An insulating tube, 40 mm outside and 6 mm thick, drives the contacts of a 126 kV gas-blast breaker, and at both ends this part ties it to a 16 mm pin. On the lower pin turns a 20 mm thick crank whose eye has a 17 mm radius, widening to a 28 mm radius at its hub 120 mm away, and which swings from 30° below to 30° above level; on the upper pin hangs a 20 mm thick tongue that ends at a wide shoulder 23 mm from the pin. The pins have 44 mm between head and circlip, the room is 90 mm wide, and gas pressure loads the rod with 0.5 MPa × 12 850 mm² = 6.4 kN during strokes of up to 5 m/s in dry SF6. At six per breaker, 1800 are made a year.

This part moves with the contacts, so its weight costs drive energy. Aluminium 7075-T6 weighs about a third of steel and carries the load easily: 6400/(2 × 11.5 × 16) = 17 MPa in the pin holes.

It is turned to 50 mm diameter, with a socket at one end and a milled fork at the other. The tube is glued 70 mm deep, which leaves 6400/(π × 40 × 70) = 0.7 MPa in the bond. An 8 mm cross pin halfway along the socket backs up the glue.

The fork's gap is 21 mm wide and runs 46 mm past the pin. With the crank at its steepest, its edge rises to 39 mm within the fork, and about 3 mm stay free at the gap's rounded root. Beyond the pin the cheeks end after 20 mm, 3 mm short of the tongue's shoulder. They are milled to 44 mm across, to suit the pin's head and circlip.

The cross holes are reamed in line before the fork is milled, while the metal is still solid.

CAD program (CadQuery, mm):

```python
"""Rod fitting. A turned socket with a milled fork; the origin is on the pin."""

import cadquery as cq

CLEVIS_GAP = 21
FORK_ROOT = 8.5
FITTING_D, FITTING_FLATS, FITTING_SOCKET, FITTING_LENGTH, FITTING_DOWEL = 50, 44, 55, 125, 90
FITTING_NOSE, FITTING_THROAT, FITTING_FLAT_END = 20, 46, 28
PULL_ROD_D = 40
ROD_PIN_D = 16
DOWEL_D = 8


def fork_gap(tip, throat):
    """The milled gap of a fork that opens toward -z, seen along x."""
    return (
        cq.Workplane("XY", origin=(0, 0, tip))
        .box(2 * FITTING_D, CLEVIS_GAP, throat - tip, centered=(True, True, False))
        .edges("|X and >Z")
        .fillet(FORK_ROOT)
    )


def fitting_flat(side, tip=-FITTING_NOSE):
    """What is milled off one cheek of a rod fitting, seen along x."""
    return (
        cq.Workplane("XY", origin=(0, side * (FITTING_FLATS / 2 + 10), tip))
        .box(2 * FITTING_D, 20, FITTING_FLAT_END - tip, centered=(True, True, False))
        .edges("|X and >Z and " + ("<Y" if side > 0 else ">Y"))
        .fillet(FORK_ROOT)
    )


def fitting_blank():
    r, socket_r = FITTING_D / 2, (PULL_ROD_D + 0.1) / 2
    return (
        cq.Workplane("XZ")
        .moveTo(0, -FITTING_NOSE)
        .lineTo(r - 5, -FITTING_NOSE)
        .tangentArcPoint((r, -FITTING_NOSE + 5), relative=False)
        .lineTo(r, FITTING_LENGTH - 3)
        .tangentArcPoint((r - 3, FITTING_LENGTH), relative=False)
        .lineTo(socket_r + 1, FITTING_LENGTH)
        .lineTo(socket_r, FITTING_LENGTH - 2)
        .lineTo(socket_r, FITTING_SOCKET)
        .lineTo(0, FITTING_SOCKET)
        .close()
        .revolve(360, (0, 0), (0, 1))
    )


pin_bore = cq.Workplane("XZ").circle(ROD_PIN_D / 2).extrude(FITTING_D, both=True)
dowel_bore = cq.Workplane("XZ").center(0, FITTING_DOWEL).circle(DOWEL_D / 2).extrude(FITTING_D, both=True)

result = (
    fitting_blank()
    .cut(fork_gap(-FITTING_NOSE, FITTING_THROAT))
    .cut(fitting_flat(-1))
    .cut(fitting_flat(1))
    .cut(pin_bore)
    .cut(dowel_bore)
)
```
